Cold disinfectant mist rises through a vertical plastic pipe on top of our robot, pushed by a small 5 W blower. Please design the outlet that sits on the pipe's end and throws the mist forward and up in a wide cone.

The pipe is 75 mm outside and 69 mm inside; its end has a 3 mm long lead-in. You may cover its last 30 mm. Staff turn the outlet by hand to aim it, and it must stay where they leave it while the robot drives. They also pull it off for cleaning, without tools. Mist must not escape at the joint, and what condenses inside should run back down the pipe. There is no load beyond hands and its own weight. It is the most visible piece of the machine. We need 200 a year.

Elbow, vanes and spreader in one piece would need a complicated mould, which 200 a year can't repay. Laser sintering in PA12 makes them together, and the piece is then sanded and painted.

The socket is 81 mm outside and has a 75.4 mm bore, 30 mm deep. A groove of 78.2 mm diameter, 8 mm above the mouth, holds a 75 x 2 mm O-ring. The groove leaves it 1.6 mm, so it is squeezed by a fifth. That one ring seals, holds the setting and lets go by hand.

The elbow keeps the pipe's 69 mm bore and leans 35 degrees, so condensate runs back. Beyond it the bore widens to 77 mm, round a conical plug of up to 56 mm. At the rim the gap is about 12.6 mm, and the plug turns the stream outward into a cone.

Ten vanes, 3.5 mm thick, carry the plug. It is hollow and open toward the pipe, so loose powder can be removed and no water collects.

The model, in FreeCAD:

```python
"""Nozzle."""

import FreeCAD as App
import Part
from FreeCAD import Vector

PIPE_D = 75
PIPE_WALL = 3
PIPE_SOCKET = 30
PIPE_PLAY = 0.4
SEAL_GROOVE_D, SEAL_GROOVE_W = 78.2, 3  # for an O-ring 75 x 2
NOZZLE_D = 81
NOZZLE_SOCKET = 33
NOZZLE_BEND_R = 42
NOZZLE_LEAN = 35
NOZZLE_OUTLET = 34
PLUG_D, PLUG_RISE, VANES = 56, 12, 10


def section(profile, y=0):
    """A face parallel to the XZ plane from (radius, height) corners."""
    points = [Vector(r, y, z) for r, z in profile]
    return Part.Face(Part.makePolygon(points + points[:1]))


def turned(profile, rounds=()):
    """A solid of revolution about z from (radius, height) corners; rounds: (corner number, radius)."""
    part = section(profile).revolve(Vector(0, 0, 0), Vector(0, 0, 1), 360)
    for corner, radius in rounds:
        r, z = profile[corner]
        rim = [e for e in part.Edges if len(e.Vertexes) == 1 and e.Vertexes[0].Point.distanceToPoint(Vector(r, 0, z)) < 1e-4]
        part = part.makeFillet(radius, rim)
    return part


SEAL_DEPTH = 8
OUTLET = App.Placement(Vector(0, -NOZZLE_BEND_R, NOZZLE_SOCKET), App.Rotation(Vector(1, 0, 0), NOZZLE_LEAN)) * App.Placement(Vector(0, NOZZLE_BEND_R, 0), App.Rotation())  # where the elbow ends

outside, bore, groove, way = NOZZLE_D / 2, (PIPE_D + PIPE_PLAY) / 2, SEAL_GROOVE_D / 2, PIPE_D / 2 - PIPE_WALL
low, high, plug, top = SEAL_DEPTH - SEAL_GROOVE_W / 2, SEAL_DEPTH + SEAL_GROOVE_W / 2, PLUG_D / 2, NOZZLE_OUTLET + PLUG_RISE

socket = turned([(bore + 1, 0), (outside, 0), (outside, NOZZLE_SOCKET), (way, NOZZLE_SOCKET), (way, PIPE_SOCKET), (bore, PIPE_SOCKET), (bore, high), (groove, high), (groove, low), (bore, low), (bore, 2)], [(2, 1)])

centre = Vector(0, 0, NOZZLE_SOCKET)
disc = Part.Face(Part.Wire(Part.makeCircle(outside - 2, centre)))
hole = Part.Face(Part.Wire(Part.makeCircle(way, centre)))
ring = disc.cut(hole).Faces[0]
elbow = ring.revolve(Vector(0, -NOZZLE_BEND_R, NOZZLE_SOCKET), Vector(1, 0, 0), NOZZLE_LEAN)

outlet = turned([(way, 0), (outside, 0), (outside, NOZZLE_OUTLET), (outside - 2, NOZZLE_OUTLET), (outside - 2, 6)], [(1, 1)])
spreader = turned([(plug - 6, NOZZLE_OUTLET - 18), (plug, top - 2), (plug - 2, top), (0, top + 1), (0, top - 1.5), (plug - 3, top - 2.5), (plug - 8, NOZZLE_OUTLET - 18)])
parts = [elbow, outlet.transformed(OUTLET.toMatrix()), spreader.transformed(OUTLET.toMatrix())]

vane = section([(plug - 6, NOZZLE_OUTLET - 15), (outside - 1, NOZZLE_OUTLET - 15), (outside - 1, NOZZLE_OUTLET - 1), (plug + 3, top - 3), (plug - 1, top - 2.2)], -1.75).extrude(Vector(0, 2 * 1.75, 0))
for k in range(VANES):
    turn = App.Placement(Vector(0, 0, 0), App.Rotation(Vector(0, 0, 1), k * 360 / VANES))
    parts.append(vane.transformed((OUTLET * turn).toMatrix()))

result = socket.fuse(parts).removeSplitter()
Part.show(result)
```
